Here we need the pressure-bearing disc of an autoclave door. It closes the round mouth of a horizontal vessel and carries the gasket. Positions are (x, z) in mm from the vessel's axis, seen from the front.

- Steam at the rated 2.8 bar acts within radius 203.6: 36.5 kN. In use it reaches 137 °C. The proof test is at 4.2 bar.
- The vessel's sealing face is flat, from radius 193.5 to 218.5. Closed, the disc stops 1.5 in front of it.
- Gasket: silicone, 12 high. Its foot is 9.4 wide at mean radius 208.5. A lip leans inward from it to radius 198; closing must bend the lip by 2.5, and steam must get under it.
- Two horizontal beams, at z ±125, hold it from the front. Each is two 10 mm plates of weldable stainless steel, 25 apart.
- The front also takes a lock motor, M5 at (104, ±30), and a cable clip, M5 at (-151, -10). No hole may reach the steam.
- Hinge forks limit the radius to 240.
- 400 a year.

The beams carry the door's load, so the disc only has to span between them and can stay flat. It is 316 plate, 440 mm across and 15 mm thick, laser cut. The gasket groove is milled after the beams are welded on, so that weld distortion is cut away.

Between the beams' inner plates lie 205 mm. A strip there sees 0.28 × 205² / 8 = 1,470 N mm per mm of width, which is 39 MPa in 15 mm. Near the rim a strip crosses the groove 50 mm from a beam, with 7 mm left: 0.28 × 51 × 50 / (7² / 6) = 87 MPa.

The groove's depth follows from the gasket: 12 high, less the 1.5 gap and 2.5 of bending, makes 8 mm.  The groove is 9 mm wide, so the 9.4 mm foot is wedged in. Inside it runs a recess 9 mm wide and 3 deep, where the lip can bend and steam can get behind it.

The M5 holes are blind and leave 3.5 mm to the steam side. The disc is polished for wiping.

CAD program (CadQuery, mm):

```python
"""Door disc."""

import cadquery as cq

AX, AZ = 301, 295
RING_FACE = -8
DISC_R, DISC_T, DISC_FACE = 220, 15, RING_FACE - 1.5
DISC_BACK = DISC_FACE - DISC_T
GROOVE_R = 208.5
GROOVE_W = 9
GROOVE_H = 8
RECESS_H = 3
SHAFT = (450, -44)
MOTOR_SCREWS = [(SHAFT[0] - 45, AZ + dz) for dz in (-30, 30)]
LEAD_CLIP = (150, AZ - 10)


def bores(d, spots, start, end):
    """Holes along Y, at spots given in X and Z."""
    return cq.Workplane("XZ", origin=(0, start, 0)).pushPoints(spots).circle(d / 2).extrude(start - end)


r0, r1, floor = GROOVE_R - GROOVE_W / 2, GROOVE_R + GROOVE_W / 2, DISC_FACE - GROOVE_H
disc = (
    cq.Workplane("XY")
    .polyline([
        (0, DISC_BACK), (DISC_R, DISC_BACK), (DISC_R, DISC_FACE), (r1, DISC_FACE), (r1, floor), (r0, floor),
        (r0, DISC_FACE - RECESS_H), (r0 - GROOVE_W, DISC_FACE - RECESS_H), (r0 - GROOVE_W, DISC_FACE), (0, DISC_FACE),
    ])
    .close()
    .revolve(360, (0, 0, 0), (0, 1, 0))
)

spots = [(x - AX, z - AZ) for x, z in MOTOR_SCREWS + [LEAD_CLIP]]
result = (
    disc
    .cut(bores(5, spots, DISC_BACK, DISC_BACK + 9.5))
    .cut(bores(4.2, spots, DISC_BACK, DISC_BACK + 11.5))
)
```
